A cable clamp for overhead lines needs its moving jaw. One bolt pulls it down on two cables of unequal thickness. Datum: bolt axis and jaw face, heights away from the cables.

- It slides between walls 34 mm apart, each with an upright slot 3.7 mm wide. It must stay captive, must not turn, and tilts 14° towards the main and 9° back.
- The fixed jaw's bolt sleeve, 11.4 mm square and 22 mm tall, enters it. So do two ribs 17 mm tall, which lie within x = ±5.6 and y = −10 to 12 where they enter. The blades of the two jaws butt first and keep the jaw faces at least 5.6 mm apart at the bolt axis.
- Two live blades, 1.9 mm thick, at x = ±10.6, with backs at height 11, from y = −18.4 to 22.
- A rubber pad covers the face. It fits troughs of R10 × 5.7 deep at y = 19 and R9.5 × 3 at y = −15, with 1 mm rims round the blades.
- An arched steel plate, 39 × 23 × 3 mm, brings in 8.8 kN from behind. At least 2.5 mm of insulation must separate it from the blades.
- Outdoors, 90 °C; 500,000 a year.

Live blades and a steel plate share this part, so it must insulate as well as bear 8.8 kN. Injection-moulded PA6-GF30 V0 does both.

Shoes 33.6 mm wide slide between the walls with 0.2 mm of play on each side. The 3.3 mm pegs in the slots let the jaw rise and tilt. They start flush with the jaw face, which is the parting line, so they need no side slide.

The way in the middle is 12.1 × 26.4 mm and 13.6 mm deep, for the ribs. Above it, an opening of 11.6 × 18.4 mm leaves the sleeve and bolt room to tilt.

The back is 21 mm high and arched, with a recess whose floor follows the plate. Narrow pits core the plastic under the plate. They stop at height 14, which leaves 3 mm over the blades' backs, and the material between them carries the load down to the blades.

CAD program (CadQuery, mm):

```python
"""Upper body."""

from math import acos, cos, pi, radians, sin, sqrt, tan
import cadquery as cq

DRAFT, PLAY, EDGE_R = 0.6, 0.1, 0.5
MAIN_Y, SERVICE_Y = 19, -15
TROUGHS = [(MAIN_Y, 10, 5.7), (SERVICE_Y, 9.5, 3)]  # place, radius, depth
BLADE_X, BLADE_T, BLADE_DEPTH, BLADE_GRIP = 10.6, 1.9, 11, 0.1
TEETH = [(SERVICE_Y, 1.9, 3.2, (3.1, 3, 3, 3.1)), (MAIN_Y, 2.8, 3.8, (1.6, 0.4, 0.4, 1.3))]  # place, pitch, height, tips
ROOT_LAND = 0.6
ANVIL = [(4.4, 3.4), (6.3, 3.3)]  # at each side of the service teeth; opposite anvils butt before the tips can meet
TANG = (-18.4, 22)  # the part that is pressed into the slot
BLADE_ENDS = (SERVICE_Y - ANVIL[1][0], MAIN_Y + 2 * TEETH[1][1] - ROOT_LAND / 2)
PAD_T = 0.9
SEAL_GRIP = 0.25
PLUG_T = 1
WELL_DEPTHS, WELL_RAMP = (6.6, 9.2), (11, 15)  # deeper under the main trough
BASE_HALF = 17
FRONT_Y = -24.6
REAR_Y = 28.6
PANEL_R = 1.5
SLEEVE_R = 1.5
HOOD_X = 23.2
BACK_H, BACK_R, UPPER_HALF = 21, 43, 15.6
SHOULDERS, SHOULDER_R, LIPS, LIP_H = (-20.3, 22.3), 3, (-26.5, 29.6), 1.2
RELIEF_X, RELIEF_Y, RELIEF_Z = 14.4, (17, 14.5), 7.2
SHOE_X, SHOE_HALF, SHOE_H = 16.8, 19.5, 6.6
PEG_D, PEG_X = 3.3, 18.2
WAY_W, WAY_ENDS, WAY_DEPTH, SLEEVE_WAY = 12.1, (-12.6, 13.8), 13.6, (11.6, 18.4)  # room to rock round ribs and sleeve
CELL_W, CELL_PITCH = 3.8, 5.2  # coring under the seal
CELL_ROWS = [(-20.8, 2.4, 6), (-16.2, 4, 11.5), (18.4, 6, 11)]  # place, length, depth
PIT, PIT_PITCH, PIT_FLOOR = (4, 1.6), (18.2, 5.2), 14  # coring under the plate, which bears over the blades between the pits
PLATE_L, PLATE_W, PLATE_R = 39, 23, 8
PLATE_T = 3.04
CROWN_R = 20.1  # under the washer, centred on the pegs, so that the load stays on the bolt's axis as the jaw rocks
LEAN = tan(radians(DRAFT))


def prism(points, plane="YZ", reach=HOOD_X):
    """The outline through the points, extruded by reach to both sides of the plane."""
    return cq.Workplane(plane).workplane(offset=-reach).polyline(points).close().extrude(2 * reach)


def both_sides(points):
    return points + [(-u, v) for u, v in reversed(points)]


def rounded(width, length, radius, z=0, places=((0, 0),)):
    """Rectangles with round corners, centred on the places at height z."""
    return (
        cq.Workplane("XY", origin=(0, 0, z))
        .pushPoints(places)
        .rect(width - 2 * radius, length - 2 * radius)
        .offset2D(radius)
    )


def crossed(side, end):
    """The part of the prism side that has the corners end seen along y."""
    return side.intersect(prism(end, "XZ", 2 * REAR_Y))


def pegs():
    """A round-headed bar that widens down to height 0."""
    r, a = PEG_D / 2, radians(DRAFT)
    half, spring = r * cos(a), r + r * sin(a)
    foot = half + spring * tan(a)
    return (
        cq.Workplane("YZ", origin=(-PEG_X, 0, 0))
        .moveTo(-half, spring)
        .threePointArc((0, PEG_D), (half, spring))
        .lineTo(foot, 0)
        .lineTo(-foot, 0)
        .close()
        .extrude(2 * PEG_X)
    )


def blade_back():
    """The corners of a blade's back, and so of its slot's floor, from the rear to the front."""
    shoulder, tang = WELL_DEPTHS
    front, rear = ([(end, shoulder), (y, tang), (y, BLADE_DEPTH)] for end, y in zip(BLADE_ENDS, TANG))
    return rear + front[::-1]


def wells():
    """The wells round both blades."""
    (front, rear), (shallow, deep) = BLADE_ENDS, WELL_DEPTHS
    floor = [(FRONT_Y, shallow), *zip(WELL_RAMP, (shallow, deep)), (TANG[1] + PLUG_T, deep), (rear + PLUG_T + SEAL_GRIP, shallow)]
    places = [(x, (front + rear) / 2) for x in (-BLADE_X, BLADE_X)]
    return (
        rounded(BLADE_T + 2 * PLUG_T, rear - front + 2 * PLUG_T, PLUG_T, places=places)
        .extrude(BLADE_DEPTH, taper=DRAFT)
        .intersect(prism([*floor, (REAR_Y, -PAD_T), (FRONT_Y, -PAD_T)], reach=BASE_HALF))
    )


def blade_slot():
    """The slot that a blade is pressed into."""
    half, lean = (BLADE_T - BLADE_GRIP) / 2, BLADE_DEPTH * LEAN
    side = prism([*blade_back(), *[(y, 0) for y in BLADE_ENDS]])
    return crossed(side, both_sides([(half + lean, 0), (half, BLADE_DEPTH)]))


def under_plate(inset=0):
    """What lies under the plate's top face, or inset below it: the crown, two flats, and the arch of the back."""
    centre = BACK_H - BACK_R
    blend = acos((BACK_R - CROWN_R) / (PEG_D / 2 - centre))
    crown = [((CROWN_R - inset) * sin(a), PEG_D / 2 + (CROWN_R - inset) * cos(a)) for a in (-blend, 0, blend)]
    front, rear = ([((BACK_R - inset) * sin(way * a), centre + (BACK_R - inset) * cos(a)) for a in (blend, pi / 4, pi / 2)] for way in (-1, 1))
    return (
        cq.Workplane("YZ", origin=(-PLATE_W, 0, 0))
        .moveTo(*front[2])
        .threePointArc(front[1], front[0])
        .lineTo(*crown[0])
        .threePointArc(crown[1], crown[2])
        .lineTo(*rear[0])
        .threePointArc(rear[1], rear[2])
        .close()
        .extrude(2 * PLATE_W)
    )


def plate_recess():
    return (
        rounded(PLATE_W + 2 * PLAY, PLATE_L + 2 * PLAY, PLATE_R + PLAY)
        .extrude(2 * BACK_H, taper=-DRAFT)
        .cut(under_plate(PLATE_T))
    )


front, rear = ((y, BACK_H - BACK_R + sqrt(BACK_R**2 - y**2)) for y in SHOULDERS)
top = BACK_H + 1
side = (
    cq.Workplane("YZ", origin=(-HOOD_X, 0, 0))
    .moveTo(*front)
    .lineTo(LIPS[0], LIP_H)
    .lineTo(LIPS[0], 0)
    .lineTo(LIPS[1], 0)
    .lineTo(LIPS[1], LIP_H)
    .lineTo(*rear)
    .threePointArc((0, BACK_H), front)
    .close()
    .extrude(2 * HOOD_X)
    .edges("|X")
    .filter(lambda e: e.Center().z > 2 * LIP_H)
    .fillet(SHOULDER_R)
)
body = (
    crossed(side, both_sides([(UPPER_HALF, 0), (UPPER_HALF - top * LEAN, top)]))
    .edges("not |X")
    .filter(lambda e: e.Center().z > LIP_H)
    .fillet(EDGE_R)
)

# reliefs at the corners of each end face
corner = (
    prism([(RELIEF_Y[0], RELIEF_Z), (LIPS[1], RELIEF_Z), (LIPS[1], BACK_H), (RELIEF_Y[1], BACK_H)])
    .edges("|X")
    .edges("<Z")
    .edges("<Y")
    .fillet(PANEL_R)
)
relief = crossed(corner, [(RELIEF_X + top * LEAN, 0), (SHOE_X, 0), (SHOE_X, top), (RELIEF_X, top)])
body = body.cut(relief.mirror("XZ", union=True).mirror("YZ", union=True))

# shoes that slide on the guide walls
shoe = prism(both_sides([(SHOE_HALF, 0), (SHOE_HALF - PLAY, SHOE_H)]))
body = body.union(crossed(shoe, both_sides([(SHOE_X, 0), (SHOE_X - PLAY, SHOE_H)])))

# pegs that run in the walls' slots
body = body.union(pegs())

body = body.cut(plate_recess())

# what opens to the upper jaw's face: troughs, wells, slots, coring, and the way in which it rocks round the guide ribs
for y, radius, depth in TROUGHS:
    trough = cq.Workplane("YZ", origin=(-BASE_HALF, 0, 0)).moveTo(y, depth - radius).circle(radius).extrude(2 * BASE_HALF)
    body = body.cut(trough)
body = body.cut(wells())
for x in (-BLADE_X, BLADE_X):
    body = body.cut(blade_slot().translate((x, 0, 0)))
for y, length, depth in CELL_ROWS:
    places = [(x, y) for x in (-CELL_PITCH, 0, CELL_PITCH)]
    body = body.cut(rounded(CELL_W, length, EDGE_R, depth, places).extrude(-depth, taper=-DRAFT))
way = rounded(WAY_W, WAY_ENDS[1] - WAY_ENDS[0], EDGE_R, places=[(0, sum(WAY_ENDS) / 2)])
body = body.cut(way.extrude(WAY_DEPTH, taper=DRAFT))

# way for the sleeve and the bolt
sleeve_way = rounded(*SLEEVE_WAY, SLEEVE_R, WAY_DEPTH)
body = body.cut(sleeve_way.extrude(BACK_H - WAY_DEPTH, taper=-DRAFT))

places = [(i * PIT_PITCH[0], j * PIT_PITCH[1]) for i in (-0.5, 0.5) for j in range(-2, 3)]
pits = rounded(*PIT, EDGE_R, PIT_FLOOR, places)
result = body.cut(pits.extrude(BACK_H - PIT_FLOOR, taper=-DRAFT))
```
